Background: a bellows along the back of a finger closes it by pressure and opens it by vacuum. This part ties the closed end of the bellows to the glove's fingertip. The datum is the cloth under the middle of the last clip; forward is toward the fingertip.

- The bellows' axis is 11 mm up. Its 10 mm neck lies in the clip, with a 13 mm bead from 3.4 to 5.4 mm ahead. The last 15.5 mm fold starts 3.4 mm behind.
- The clip's cap comes down from above. It is 6.4 mm long, with two legs 11.1 mm across, 9.3 mm apart and ending 3.4 mm up, and hooks 12.7 mm across whose upper faces stand 5.65 mm up. It must not slide along the finger.
- Forces along the axis: 10.7 N forward, 6.5 N back.
- The cloth is 2 mm neoprene, 26 mm wide, and ends 16.5 mm ahead. A sewing foot must pass round its edge.
- Quantity: 100,000 a year.

The two forces take two paths. Forward, the bead meets an end wall 5.6 mm ahead of the middle. Backward, it meets the saddle and the cap. That leaves the 2 mm bead 0.2 mm of play behind. Ahead, the wall's draft leans it away, and the play grows from 0.26 mm at the bead's bottom to 0.4 mm at its top.

The wall is about 2.2 mm thick and 15 mm wide. Cheeks 7 mm high brace it, so the thrust bends it only above them: 10.7 N x 4 mm over 12 mm³ is about 4 MPa, little for PA6. Its outer edge is rounded by 1.5 mm.

Each cheek has a window for the cap's hook. The window is 6.7 mm long for a 6.4 mm cap, so the cap is keyed and passes the pull on. Behind the windows, 1.3 mm posts close the cheeks.

A flange 11 mm wide and 1.2 mm thick runs out at both ends, with three stitch holes across each. It is narrow so that the sewing foot gets by. The part is injection moulded, pulled upward, with a slide for each window; the saddle is hollowed from below.

The model, in CadQuery:

```python
"""Tip anchor. The end wall takes the bellows' thrust. Its pull goes from the bead into the saddle and the last cap, whose legs are keyed in the windows of the cheeks.
The origin is the brief's datum; y runs up from the cloth, and z toward the wrist, so that forward is -z."""

from math import cos, radians, sin, tan
import cadquery as cq

CLOTH = 2
AXIS_H = 11  # above the cloth
CREST_D = 15.5
NECK_D = 10
NECK_HALF = 3.4
BEAD_L = 2
CLIP_W = 15
CLIP_L = 6.4
CHEEK_H = 7
BARB_Z = 5.8
ANCHOR_SADDLE = 6.4
SADDLE_WALL = 1.2
SEW_W, SEW_T, SEW_R = 11, 1.2, 1.5  # the flange, tacked on while the cloth lies flat
EYE_D, EYE_PITCH, EYE_EDGE = 1.2, 3.4, 1.8  # three holes across each end of a flange
CROWN_D = 14.6
THROAT = 9.3
LEG_T = 0.9
LEG_Z = 3.4
LEG_PLAY = 0.15
NOSE_GAP, NOSE_T, NOSE_R, HEEL, TOE = BEAD_L + 0.4, 2.2, 1.5, 6.5, 11.4  # the tip anchor's end wall, and the ends of its flange
KEY_POST = 1.3  # behind the window in which a leg of the last cap catches
DRAFT = 0.7
SILL_T = 1.5

SOLE = cq.Plane(origin=(0, 0, 0), xDir=(1, 0, 0), normal=(0, 1, 0))  # the cloth under the anchor; its y runs toward the fingertip


def flange(rear, front):
    outline = (
        cq.Sketch()
        .push([(0, (front - rear) / 2)])
        .rect(SEW_W, rear + front)
        .reset()
        .vertices()
        .fillet(SEW_R)
    )
    return cq.Workplane(SOLE).placeSketch(outline).extrude(SEW_T, taper=DRAFT)


def flange_eyes(rear, front, height=SILL_T):
    """The rooms of stitch holes."""
    return (
        cq.Workplane(SOLE)
        .workplane(offset=-CLOTH)
        .pushPoints([(k * EYE_PITCH, y) for k in (-1, 0, 1) for y in (EYE_EDGE - rear, front - EYE_EDGE)])
        .circle(EYE_D / 2)
        .extrude(CLOTH + height + 0.1)
    )


def catch_windows():
    x, y = THROAT / 2 + CLIP_W / 4, (LEG_Z - LEG_PLAY + BARB_Z) / 2
    return (
        cq.Workplane("XY")
        .pushPoints([(-x, y), (x, y)])
        .box(CLIP_W / 2, BARB_Z - LEG_Z + LEG_PLAY, CLIP_L + 2 * LEG_PLAY)
    )


def saddle_room():
    outline = (
        cq.Sketch()
        .rect(ANCHOR_SADDLE - 2 * SADDLE_WALL, CLIP_L - 2 * SADDLE_WALL)
        .vertices()
        .fillet(0.6)
    )
    return cq.Workplane(SOLE).placeSketch(outline).extrude(AXIS_H - NECK_D / 2 - SADDLE_WALL, taper=DRAFT)


wall, rear, inner, top = CLIP_L / 2 + NOSE_GAP, CLIP_L / 2 + LEG_PLAY + KEY_POST, THROAT / 2 + LEG_T + LEG_PLAY, AXIS_H + CROWN_D / 2
lean = top * tan(radians(DRAFT))
shoulder = CLIP_W / 2 - lean
reach = 0.98 * shoulder  # of the crown's arcs, which leave a narrow flat between them
arc_x, arc_y = shoulder + reach * sin(radians(DRAFT)), top - reach * cos(radians(DRAFT))
length, middle = rear + wall + 0.5, (wall + 0.5 - rear) / 2  # of the cheeks and the floor between them

# The end wall, drafted on both faces
side = (
    cq.Workplane("YZ")
    .polyline([(0, -wall), (top, -wall - lean), (top, -wall - NOSE_T - 0.2 + lean), (0, -wall - NOSE_T - 0.2)])
    .close()
    .extrude(CLIP_W, both=True)
)
anchor = (
    cq.Workplane("XY", origin=(0, 0, -wall))
    .moveTo(-CLIP_W / 2, 0)
    .lineTo(CLIP_W / 2, 0)
    .lineTo(arc_x, arc_y)
    .tangentArcPoint((shoulder - reach, top), relative=False)
    .lineTo(reach - shoulder, top)
    .tangentArcPoint((-arc_x, arc_y), relative=False)
    .close()
    .extrude(-NOSE_T - 0.2)
    .intersect(side)
    .faces("<Z")
    .edges("not <Y")
    .fillet(NOSE_R)
)

# The flange and the floor
floor = cq.Workplane(SOLE).center(0, middle).rect(CLIP_W, length).extrude(SEW_T, taper=DRAFT)
anchor = anchor.union(flange(HEEL, TOE)).union(floor)

# The cheeks and the saddle
cheeks = (
    cq.Workplane(SOLE)
    .pushPoints([(way * (CLIP_W / 2 + inner) / 2, middle) for way in (-1, 1)])
    .rect(CLIP_W / 2 - inner, length)
    .extrude(CHEEK_H, taper=DRAFT)
)
saddle = cq.Workplane(SOLE).rect(ANCHOR_SADDLE, CLIP_L).extrude(CHEEK_H, taper=DRAFT)
anchor = anchor.union(cheeks).union(saddle)

# The rooms of the neck and the crest
neck = cq.Workplane("XY", origin=(0, AXIS_H, 0)).circle(NECK_D / 2).extrude((CLIP_L + 1) / 2, both=True)
crest = cq.Workplane("XY", origin=(0, AXIS_H, NECK_HALF)).circle(CREST_D / 2 + LEG_PLAY).extrude(2 * KEY_POST)

result = (
    anchor.cut(neck)
    .cut(crest)
    .cut(saddle_room())
    .cut(catch_windows())
    .cut(flange_eyes(HEEL, TOE))
)
```
